A walking leg gets its motion from a crank through this link, which is guided partway along and pushes the knee with its far end.

Datum: the crank pivot; all three pivots lie on one line.

1. Crank pivot: a pin journal of 4.5 mm, with 3.0 mm between the gear's face and the pin's collar. The link turns all the way round on it.
2. At 21 mm: a guide link. At 40 mm: the leg's knee. Both lie on the side away from the gear and have eyes 2.8 mm thick, with 3.4 mm holes and cross slots of 5.6 × 1.7 mm.
3. The guide's slot runs along the guide, which stays 35° to 80° from this link. The knee's slot lies at 140° to the thigh; the angle from thigh to link stays between 49° and 99°.
4. Jam load: 17 N at the crank, square to the link, reacted at the other two pivots.
5. Joints close by hand without loose parts.
6. Output: 800,000 a year, no side actions.

The jam load sizes this link, because it works as a lever about the guide pivot. The moment there is 17 × 21 = 360 N mm. A web 8.4 mm deep and 1.8 mm thick, less the window at its middle, has a section modulus of about 20 mm³, so the stress is about 18 MPa. ABS yields at roughly 40 MPa, so a moulded web this thin is enough.

The crank end is a plain 4.7 mm hole. A turn-to-lock joint would release there, since the link turns right round.

The guide and knee pivots are moulded 3.2 mm studs with two lugs along the link. In that direction they stay at least 35° from the guide's slot and about 40° from the knee's. Windows behind the lugs let blades of the core form them, and at the guide pivot the window lies on the neutral axis, where it costs little strength.

The bosses are 2.8 mm thick, for 0.2 mm of end play at the crank.

The model, in build123d:

```python
"""Rod."""

import math
from build123d import *

PLAY = 0.2  # running clearance across a pivot, and a link's whole end play on it
SLIP = 0.15  # clearance of a fit that only locates
DRAFT = 1
LEAD = 0.3  # lead-in chamfers
ROD_MID = 21
ROD_L = 40
WEB = 1.8
BOSS_T = 2.8
BOSS_D = 8
EYE_D = 7.6
EDGE_R = 0.4
JOURNAL_L = BOSS_T + PLAY
STUD_D = 3.2
LUG_SPAN, LUG_W, LUG_T = 5.2, 1.4, 1.2
ROD_W = 8.4
CRANK_SHANK = 3.5
RECESS_STEP = 1.15
CRANK_JOURNAL = CRANK_SHANK + RECESS_STEP - SLIP  # diameter of the crank pin's journal, on which the link turns


def post(at, d, start, end, draft=DRAFT):
    """A round boss or core pin along z, d across at start and drafted toward end."""
    tip = d / 2 - abs(end - start) * math.tan(math.radians(draft))
    with BuildPart() as pin:
        with BuildSketch(Plane((*at, 0), x_dir=(1, 0, 0), z_dir=(0, -1, 0))):
            Polygon(*[(0, start), (d / 2, start), (tip, end), (0, end)][::1 if end > start else -1], align=None)
        revolve(axis=Axis((*at, 0), (0, 0, 1)))
    return pin.part


def lug_window(at, angle, seat):
    """The room of the blade that forms a stud's lugs from behind."""
    with BuildPart() as window:
        with BuildSketch(Plane.XY.offset(seat + JOURNAL_L)):
            with Locations(at):
                SlotOverall(LUG_SPAN + PLAY / 2, LUG_W + PLAY / 2, rotation=angle)
        extrude(amount=-JOURNAL_L - 2 * BOSS_T, taper=-2 * DRAFT)
    return window.part


def stud(at, angle, back, seat):
    """A pivot stud with two lugs, for a link that lies on the face at seat."""
    with BuildPart() as pivot:
        add(post(at, STUD_D, back, seat + JOURNAL_L + LUG_T, 0))
        chamfer(pivot.faces().sort_by(Axis.Z)[-1].edges(), LEAD)
        with BuildSketch(Plane.XY.offset(seat + JOURNAL_L)):
            with Locations(at):
                SlotOverall(LUG_SPAN, LUG_W, rotation=angle)
        extrude(amount=LUG_T, taper=5 * DRAFT)
    return pivot.part


def link_boss(at, d, thickness=BOSS_T):
    with BuildPart() as boss:
        with Locations(at):
            Cylinder(d / 2, thickness)
        fillet(boss.edges().filter_by(GeomType.CIRCLE), EDGE_R)
    return boss.part


def blade(length, end, width):
    """The web of a link: end wide at both pivots, swelling to width between them."""
    with BuildPart() as web:
        with BuildSketch():
            with BuildLine():
                ThreePointArc((0, end / 2), (length / 2, width / 2), (length, end / 2))
                ThreePointArc((0, -end / 2), (length / 2, -width / 2), (length, -end / 2))
                Line((0, end / 2), (0, -end / 2))
                Line((length, end / 2), (length, -end / 2))
            make_face()
        extrude(amount=WEB / 2, both=True)
        fillet([e for e in web.edges() if e.length > 0.9 * length], EDGE_R)
    return web.part


ROD_STUDS = [((ROD_MID, 0), 0), ((ROD_L, 0), 0)]

with BuildPart() as rod:
    add(blade(ROD_L, EYE_D - EDGE_R, ROD_W))
    add([link_boss((0, 0), BOSS_D), link_boss((ROD_MID, 0), EYE_D - 2 * EDGE_R), link_boss((ROD_L, 0), BOSS_D)])
    Hole((CRANK_JOURNAL + PLAY) / 2)
    for at, angle in ROD_STUDS:
        add(lug_window(at, angle, BOSS_T / 2), mode=Mode.SUBTRACT)
        add(stud(at, angle, -BOSS_T / 2, BOSS_T / 2))

result = rod.part
```
